- Thirty thousand a year are needed to close the underside of a micro servo against dry dust.
- Datum: middle of the finished underside, z up.
- Case above: joint at z 6.3, 12.0 x 23.2 mm outside, with 0.7 mm deep rebates inside three walls.
- Four screws at x ±4.5, y ±10.1: 1.2 mm shank, head 2.6 mm wide and 0.9 high. Head seats at z 1.0; nothing may stand below z 0.
- Circuit board: 9.7 x 18.2 mm, its four corners cut off by 2.65 mm at 45°, underside z 1.4; parts through it reach z 1.1.
- Motor: 10 mm round, with two flats 8 mm apart that face ±y, at y -6.2, down to z 2.0.
- Three 1.2 mm wires, side by side, leave at +y. They arrive soldered, with a 7.9 mm wide plug fitted.
- The case's tapered tongue covers the wires down to z 1.75; its tip is 3.9 mm wide outside, 4.5 inside.
- The servo tilts wire end first through a 23.5 mm window.

The plug is already on the wires, so a closed hole would have to be 7.9 mm wide. The end wall has a slot open to the joint instead: the wires are laid in, and the case's tongue fills the rest with 0.06 mm play a side. Its tip leaves 0.95 mm over the slot's floor, so it pinches the 1.2 mm wires by a fifth and keeps a pull off their solder joints. The slot starts at the 0.8 mm floor, which keeps the wires low for the tilt through the window.

Glass-filled nylon is injection moulded in a straight-pull mould parted at the joint. Nothing here guides a gear, so the part is used as moulded.

Corner notches 1.0 mm high take the screw heads, which end 0.1 mm above the underside. The room steps inward above them to keep material over each head.

Two ledges, 9 mm long, lie 0.15 mm under the board's long edges and limit its sag. Lips 0.6 mm high on three walls enter the case's rebates and make a stepped path against dust.

CAD program (CadQuery, mm):

```python
"""Bottom cover."""

import math
import cadquery as cq

CASE_W, CASE_L, CORNER_R = 12.0, 23.2, 1.1  # at the lower seam
LOWER_SEAM = 6.3
UPPER_SEAM = 18.5
DRAFT = 0.5
COVER_R = 1.0
EDGE_R = 0.25
BASE_R = 0.4
SEAM_BREAK = 0.08
WALL = 0.8
DECK = 0.8
INSIDE_R = 0.2
DECK_TOP = UPPER_SEAM - 0.7  # top of the deck in the case above; the motor hangs under it
LIP_T = 0.35
LIP_H = 0.6
LIP_SIDE, LIP_END = 15.6, 4.4  # their lengths between the screw posts
LIP_PLAY = 0.06
LEAD_IN = 0.15
MOUTH = 0.3
SCREW_X, SCREW_Y = 4.5, 10.1
NOTCH_R = 1.35
NOTCH_H = 1.0
SCREW_HOLE = 1.35
POST_R = 1.45
MOTOR_L = 15.0
DECK_UNDER = DECK_TOP - DECK
BOARD_T = 0.6
BOARD_TOP = DECK_UNDER - MOTOR_L
BOARD_Z = BOARD_TOP - BOARD_T
REST_W, REST_L, REST_GAP = 0.8, 9.0, 0.15  # two ledges in the bottom cover, under its long edges
LEAD_NOTCH_W = 3.8
TONGUE_DRAFT = 3.0
DOVETAIL = 0.3

ROOM_W, ROOM_L = CASE_W - 2 * WALL, CASE_L - 2 * WALL


def slope(degrees):
    return math.tan(math.radians(degrees))


def corner_blocks(radius, height):
    """The corners of the case, each bounded inward by the radius about its screw."""
    reach = 3
    return (
        cq.Workplane("XY")
        .rarray(2 * (SCREW_X + reach), 2 * (SCREW_Y + reach), 2, 2)
        .rect(2 * (reach + radius), 2 * (reach + radius))
        .extrude(height)
        .edges("|Z")
        .fillet(radius)
    )


def room(width, length, post_r, z, ends=(-1, 1), inset=0.0):
    """The inside of a case part, between its walls and the screw posts at these ends, as an outline moved in by the inset."""
    x, y = width / 2 - inset, length / 2 - inset
    post_x, post_y = SCREW_X - post_r - inset, SCREW_Y - post_r - inset
    far = [(x, post_y), (post_x, post_y), (post_x, y), (-post_x, y), (-post_x, post_y), (-x, post_y)]
    near = [(-px, -py) for px, py in far] if -1 in ends else [(-x, -y), (x, -y)]
    outline = cq.Wire.makePolygon([cq.Vector(px, py, z) for px, py in far + near], close=True)

    posts = [v for v in outline.Vertices() if abs(v.X) < x - 0.01 and abs(v.Y) < y - 0.01]
    outline = outline.fillet2D(post_r + inset, posts)
    on_walls = [v for v in outline.Vertices() if abs(v.X) > x - 0.01 or abs(v.Y) > y - 0.01]
    outline = outline.fillet2D(EDGE_R - inset, [v for v in on_walls if math.copysign(1, v.Y) in ends])
    if -1 not in ends:
        corners = [v for v in outline.Vertices() if v.Y < -y + 0.01]
        outline = outline.fillet2D(COVER_R - inset, corners)
    return outline


def drafted_room(width, length, post_r, start, end, ends=(-1, 1), end_r=None):
    """The room sunk from one height to another, with every side leaning in by the draft, and its far edges rounded."""
    inset = (start - end) * slope(DRAFT)
    outlines = [room(width, length, post_r, start, ends), room(width, length, post_r, end, ends, inset)]
    prism = cq.Workplane(obj=cq.Solid.makeLoft(outlines, True))
    if end_r:
        prism = prism.faces("<Z").edges().fillet(end_r)
    return prism


def lip(angle, across, length):
    """A seam's lip along the middle of a wall of the room, with a lead-in."""
    return (
        cq.Workplane("XZ", origin=(across / 2, 0, LOWER_SEAM))
        .polyline([(0, 0), (LIP_T, 0), (LIP_T, LIP_H - LEAD_IN), (LIP_T - LEAD_IN, LIP_H), (0, LIP_H)])
        .close()
        .extrude(length / 2, both=True)
        .rotate((0, 0, 0), (0, 0, 1), angle)
    )


def notch_width(z):
    """The lead's slot at a height, on the outside of the case."""
    return LEAD_NOTCH_W + 2 * (z - WALL) * slope(TONGUE_DRAFT)


def dovetail(bottom, top, play):
    """The slot for the tongue in the end wall, which runs out through both faces of the wall."""
    half = notch_width(top) / 2 + play
    outer, inner = CASE_L / 2 + MOUTH, ROOM_L / 2 - MOUTH

    def outline(z):
        lean, end_lean = (top - z) * slope(TONGUE_DRAFT), (top - z) * slope(DRAFT)
        shift = lean * (math.sqrt(2) - 1)  # the flanks between the two widths stand at 45 degrees
        side = [
            (half - lean, outer - end_lean),
            (half - lean, CASE_L / 2 - EDGE_R - shift),
            (half + DOVETAIL - lean, ROOM_L / 2 + EDGE_R - shift),
            (half + DOVETAIL - lean, inner + end_lean),
        ]
        return [cq.Vector(x, y, z) for x, y in [(-x, y) for x, y in side] + side[::-1]]

    low, high = outline(bottom), outline(top)
    loops = [low, high]
    for i in range(len(low)):
        loops.append([low[i - 1], low[i], high[i], high[i - 1]])
    faces = [cq.Face.makeFromWires(cq.Wire.makePolygon(loop, close=True)) for loop in loops]
    return cq.Workplane(obj=cq.Solid.makeSolid(cq.Shell.makeShell(faces)))


cover = (
    cq.Workplane("XY", origin=(0, 0, LOWER_SEAM))
    .placeSketch(cq.Sketch().rect(CASE_W, CASE_L).vertices().fillet(CORNER_R))
    .extrude(-LOWER_SEAM, taper=DRAFT)
    .faces(">Z")
    .edges()
    .chamfer(SEAM_BREAK)
)
cover = cover.cut(corner_blocks(NOTCH_R, NOTCH_H)).faces("<Z").edges().fillet(BASE_R)

# the room steps in over the notches: two of these ledges lie under the motor
ledge = NOTCH_H + DECK
narrower = 2 * (LOWER_SEAM - ledge) * slope(DRAFT)
cover = cover.cut(drafted_room(ROOM_W, ROOM_L, POST_R, LOWER_SEAM, ledge, ends=[1]))
cover = cover.cut(
    drafted_room(ROOM_W - narrower, ROOM_L - narrower, NOTCH_R + DECK, ledge, WALL, end_r=INSIDE_R)
)

# rests for the board, the lead's slot and the lips
rests = (
    cq.Workplane("XY", origin=(0, 0, WALL))
    .rarray(ROOM_W - REST_W, 1, 2, 1)
    .rect(REST_W, REST_L)
    .extrude(BOARD_Z - REST_GAP - WALL)
)
cover = cover.union(rests).cut(dovetail(WALL, LOWER_SEAM, LIP_PLAY))
for angle, across, length in ((0, ROOM_W, LIP_SIDE), (180, ROOM_W, LIP_SIDE), (-90, ROOM_L, LIP_END)):
    cover = cover.union(lip(angle, across, length))

screw_holes = (
    cq.Workplane("XY", origin=(0, 0, LOWER_SEAM))
    .rarray(2 * SCREW_X, 2 * SCREW_Y, 2, 2)
    .circle(SCREW_HOLE / 2)
    .extrude(2 * LOWER_SEAM, both=True)
)
result = cover.cut(screw_holes)
```
